One of two uprights that carry the trays and screen of a serving robot. Levels run along the upright from a datum seam; across it, from its centreline. It leans back 10 degrees.
- Its inner face bolts to a steel foot: M6 at levels -182 and -128, 15 either side, with 4 mm dowels on the centreline at both.
- Three tray seats, centred at levels 37, 249 and 431, each have two M5 screws 32 apart, truly level.
- A 30 x 8 mm bar joins the uprights' tops, with M5 screws at levels 634 and 670.
- An outer cover has 3.5 mm tapping screws at the seats' levels and at 590.
- At the top, covers leave 63 mm fore and aft, and 23 mm outward from the upright's inner face. A 5 mm cable must run inside.
- Each tray may load it with 49 N, 159 mm forward. Sideways, it takes 38 N, 920 mm above the upper foot screws.

The side push governs. It gives 38 N x 920 mm = 35 N m in the upright's weak direction, while the trays' 3 x 49 N x 159 mm = 23 N m acts in the strong one. A channel suits this: it is open on one side for cable, bar and nuts, and its flat web takes every joint. I have it extruded in 6063-T6, 52 x 21 mm, then sawn to 887 mm and drilled.

The flanges are 3 mm. The web is 5 mm, which gives the bar's M5 screws about six threads without nuts. At the foot, with two 6.6 mm holes and a dowel hole in one row, the section modulus is still about 625 mm³, so the stress is near 56 MPa.

The two dowel holes are reamed, since they fix the lean. Each pair of seat holes is turned 10 degrees to the channel, so the trays come out level. Those holes are 6.4 mm, for clinch nuts, because the screws come from the tray's side.

CAD program (build123d, mm):

```python
"""Left channel, in the frame of the arch that both uprights form: z runs up from the datum seam, y backward from the centreline, and the inner face lies at x = 205."""

import math
from build123d import *

SIDES = (1, -1)
CLEAR = {3: 3.4, 4: 4.5, 5: 5.5, 6: 6.6, 8: 9}
LEAN = 10  # of the arch, backward
ARCH = Pos(0, 0, 392) * Rot(-LEAN, 0, 0)
UPRIGHT_L = 700
CHANNEL_X, CHANNEL_W, CHANNEL_H, CHANNEL_WEB, CHANNEL_FLANGE = 205, 52, 21, 5, 3
TOP_STRIP_SCREW = 590
TRAY_Z = (417, 626, 805)
SEAT_SCREW_Z = 11.5
SEAT_SCREW_PITCH = 32
CLINCH = {3: (4.2, 6.3, 1.5), 4: (5.4, 7.9, 2), 5: (6.4, 8.7, 2)}  # hole, body and height of clinch nuts
CHANNEL_FROM, CHANNEL_TO = -197, UPRIGHT_L - 10
FOOT_LEVELS, DOWEL_D = (-182, -128), 4
CHANNEL_SCREW_Y = 15
CHANNEL_SCREWS = [(k * CHANNEL_SCREW_Y, level) for k in SIDES for level in FOOT_LEVELS]
CHANNEL_DOWELS = [(0, level) for level in FOOT_LEVELS]  # they fix the lean
STRIP_HOLE = 3.9
BOW_SCREWS = (UPRIGHT_L - 66, UPRIGHT_L - 30)


def rounded(points, radii):
    """A polygon whose corners have the given radii (0: sharp)."""
    with BuildSketch() as shape:
        with BuildLine():
            Polyline(*points, close=True)
        make_face()
        for point, radius in zip(points, radii):
            if radius:
                fillet(shape.vertices().sort_by_distance((*point, 0))[0], radius)
    return shape.sketch.face()


def both(points):
    """An outline from its half at +x."""
    return points + [(-x, y) for x, y in points[::-1]]


def tray_level(z):
    """How far up the arch the screws of a tray's seats lie."""
    return (z + SEAT_SCREW_Z - ARCH.position.Z) / math.cos(math.radians(LEAN))


def seat_places(pitch=SEAT_SCREW_PITCH):
    """y and z of a pair of places on each tray's seat, in the arch's frame: each pair lies level."""
    lean = math.radians(LEAN)
    return [(k * pitch / 2 * math.cos(lean), tray_level(z) + k * pitch / 2 * math.sin(lean)) for z in TRAY_Z for k in SIDES]


STRIP_LEVELS = [*map(tray_level, TRAY_Z), TOP_STRIP_SCREW]
CHANNEL_SECTION = [(CHANNEL_X + x, y) for y, x in both([(CHANNEL_W / 2, 0), (CHANNEL_W / 2, CHANNEL_H), (CHANNEL_W / 2 - CHANNEL_FLANGE, CHANNEL_H), (CHANNEL_W / 2 - CHANNEL_FLANGE, CHANNEL_WEB)])]
CHANNEL_RADII = [2, 1, 1, 2, 2, 1, 1, 2]

with BuildPart() as channel:
    extrude(Plane.XY.offset(CHANNEL_FROM) * rounded(CHANNEL_SECTION, CHANNEL_RADII), amount=CHANNEL_TO - CHANNEL_FROM, dir=(0, 0, 1))
    with BuildSketch(Plane.YZ.offset(CHANNEL_X)):
        for d, places in ((CLEAR[6], CHANNEL_SCREWS), (DOWEL_D, CHANNEL_DOWELS), (CLINCH[5][0], seat_places()), (5, [(0, z) for z in BOW_SCREWS]), (STRIP_HOLE, [(0, z) for z in STRIP_LEVELS])):
            with Locations(*places):
                Circle(d / 2)
    extrude(amount=CHANNEL_WEB, mode=Mode.SUBTRACT)

result = channel.part
```
